The left jaw of a small indoor gripper has no motor; this arm carries it and must mirror the powered arm through 55 degrees, from 80 degrees off the line between their two axes with the jaws closed to 135 degrees with them open, passing on 0.18 N m at most. It turns on a fixed journal and holds the jaw on a second one 43 mm away, both 4.94 mm in diameter and 2.05 mm long between flat faces; the powered arm's axis is 24.5 mm from the fixed journal, and its wheel has 12 teeth of module 2 and 20 degree pressure angle, 28.4 mm across the tips, with a gap on that arm's centre line. Yearly need: 1,000.

To mirror a wheel that has a gap on its arm's line, this wheel needs a tooth there. The arm grows out of that tooth, and the gaps on both sides of it are partly filled, so the root is broad. They never mesh within the 55 degrees.

Wheel and arm are one laser-cut outline in 1.9 mm 5052 aluminium. That thickness leaves 0.15 mm of end play on the 2.05 mm journals. Both holes are reamed to 5.0 mm, for 0.06 mm of play, and chamfered on the face that goes on first.

The arm is 6 mm wide. The full 180 N mm at its root gives 180 / (1.9 x 6² / 6) = 16 MPa, so width is a matter of stiffness and handling. The jaw's eye is 8 mm across and leaves 1.5 mm round the hole, with 1 mm radii where eye and arm meet.

The model, in CadQuery:

```python
"""Driven arm."""

import math
import cadquery as cq

SHEET = 1.9  # thickness
EYE_R = 4  # round end that holds the jaw
INSIDE_R = 1  # inside corners of cut outlines
PIVOT_HOLE = 5
LEAD_IN = 0.3
ARM_L = 43
ARM_W = 6
MODULE, TEETH, TIP_R, ROOT_R, TOOTH, PRESSURE_ANGLE = 2, 12, 14.2, 9.8, 3.18, 20  # 0.3 of backlash


def polar(radius, angle):
    return radius * math.cos(math.radians(angle)), radius * math.sin(math.radians(angle))


def gear_outline():
    """Involute wheel with a tooth on +x; each flank is two arcs, and each gap has a round root."""
    pitch_r = MODULE * TEETH / 2
    base_r = pitch_r * math.cos(math.radians(PRESSURE_ANGLE))
    roll = lambda r: math.degrees(math.tan(math.acos(base_r / r)) - math.acos(base_r / r))
    half = lambda r: math.degrees(TOOTH / 2 / pitch_r) + roll(pitch_r) - roll(r)
    radii = [base_r + (TIP_R - base_r) * share for share in (0, 0.12, 0.35, 0.65, 1)]
    step = 360 / TEETH
    wheel = cq.Workplane("XY").moveTo(*polar(ROOT_R + 0.9, -half(base_r)))
    for angle in [k * step for k in range(TEETH)]:
        rise = [polar(r, angle - half(r)) for r in radii]
        fall = [polar(r, angle + half(r)) for r in reversed(radii)]
        wheel = (
            wheel.lineTo(*rise[0])
            .threePointArc(rise[1], rise[2])
            .threePointArc(rise[3], rise[4])
            .threePointArc(polar(TIP_R, angle), fall[0])
            .threePointArc(fall[1], fall[2])
            .threePointArc(fall[3], fall[4])
            .lineTo(*polar(ROOT_R + 0.9, angle + half(base_r)))
            .threePointArc(polar(ROOT_R, angle + step / 2), polar(ROOT_R + 0.9, angle + step - half(base_r)))
        )
    return wheel.close()


bar = cq.Workplane("XY").center(ARM_L / 2, 0).rect(ARM_L, ARM_W).extrude(SHEET)
# the gaps beside it are filled
filler = cq.Workplane("XY").center(ROOT_R, 0).rect(4, 2 * ARM_W - 2).extrude(SHEET)
eye = cq.Workplane("XY").center(ARM_L, 0).circle(EYE_R).extrude(SHEET)

arm = gear_outline().extrude(SHEET).union(bar).union(filler).union(eye)

# inside corners where the arm meets its eye
arm = arm.edges("|Z").filter(lambda edge: ARM_L / 2 < edge.Center().x < ARM_L).fillet(INSIDE_R)

arm = (
    arm.faces(">Z")
    .workplane(origin=(0, 0, 0))
    .pushPoints([(0, 0), (ARM_L, 0)])
    .hole(PIVOT_HOLE)
)

# lead-in on the lower rims of both holes
arm = arm.faces("<Z").edges("%CIRCLE").filter(lambda edge: edge.IsClosed()).chamfer(LEAD_IN)

result = arm
```
